Inside a handling arm's wrist, a short shaft takes the drive for the tool flange from a bevel gear to a spur gear. Distances run along it from the point where the bevel gears' axes cross. The bevel gear has a keyed 20 mm bore and its hub ends at 44. Two ball bearings, bore 25 and 12 wide, sit at 50 to 62 and at 86 to 98, and a retainer holds the outer one from outside. The spur gear, with a keyed 20 mm bore, fills 106 to 122 and is held by a washer and an M6 screw. The torque is 18 N m in service and 45 at the peak, at up to 2,500 rpm, in grease. The shaft goes in from the spur gear's end, and the bevel gear is pressed on afterwards from inside; 150 are made a year.

The torque is small, so the gears' 20 mm bores settle the size. At a keyseat 16.5 mm of core remains, and 45 N m twists it to 51 MPa. That is easy for 42CrMo4, turned from bar with its seats ground.

The shaft is 98 mm long, from 24 to 122. A 30 mm collar between the bearings, from 62 to 86, is its thickest place. Both inner rings stop against it, so thrust from the bevel gear passes through the collar into a bearing either way.

The bearing seats are 25.012 mm and the bevel gear's seat is 20.012, light press fits that can be made inside the wrist. The spur gear's seat is 20.02. Keys of 6 × 6 mm, 18 and 14 long, carry the torque, and the M6 thread is 13 mm deep.

CAD program (CadQuery, mm):

```python
"""Centre shaft."""

import cadquery as cq

TIGHT, SNUG = 0.02, 0.012  # of a shaft in a keyed hub or a large bearing; in a small ball bearing (k5), and of an outer ring in its seat (N7)
PITCH = {6: 1}
KEYS = {20: (6, 6, 3.5)}  # shaft: width, height, depth of seat
BOSS_5 = -98
BEVEL_BORE, BEVEL_BACK = 20, 44  # back: from the apex to the hub's end
END_GEAR_WIDTH = 16
GEAR_6_AT = -106
BEARING_BORE, BEARING_WIDTH = 25, 12  # ball bearing 6005-2RS


def turned(profile):
    """Points (diameter, z), revolved about Z."""
    return cq.Workplane("XZ").polyline([(d / 2, z) for d, z in profile]).close().revolve(360, (0, 0, 0), (0, 1, 0))


def keyseat(d, z, length):
    """The cutter for a keyseat: shaft diameter, z of the middle, length."""
    width, _, deep = KEYS[d]
    plane = cq.Plane(origin=(d / 2 - deep, 0, z), xDir=(0, 0, 1), normal=(1, 0, 0))
    return cq.Workplane(plane).slot2D(length, width).extrude(20)


def end_hole(z, size=6):
    """The cutter for a tapped hole in the end of the shaft, with its pilot hole."""
    depth, core = 2 * size + 1, size - PITCH[size]
    end = depth + 3 * PITCH[size]
    return turned([
        (0, z + 1),
        (size, z + 1),
        (size, z - depth),
        (core, z - depth),
        (core, z - end),
        (0, z - end - 0.3 * core),
    ])


# From a bevel gear's apex outward: that gear, two bearings and a spur gear.
bevel, seat, gear = BEVEL_BORE + SNUG, BEARING_BORE + SNUG, 20 + TIGHT
start, spur = BEVEL_BACK - 20, -GEAR_6_AT
shoulder = -BOSS_5 - BEARING_WIDTH
end = spur + END_GEAR_WIDTH

result = (
    turned([
        (0, start),
        (bevel - 1, start),
        (bevel, start + 0.5),
        (bevel, BEVEL_BACK),
        (seat - 1, BEVEL_BACK),
        (seat, BEVEL_BACK + 0.5),
        (seat, 62),
        (30, 62),
        (30, shoulder),
        (seat, shoulder),
        (seat, spur - 0.5),
        (seat - 1, spur),
        (gear, spur),
        (gear, end - 0.5),
        (gear - 1, end),
        (0, end),
    ])
    .cut(keyseat(BEVEL_BORE, BEVEL_BACK - 10, 18))
    .cut(keyseat(20, spur + 8, 14))
    .cut(end_hole(end))
)
```
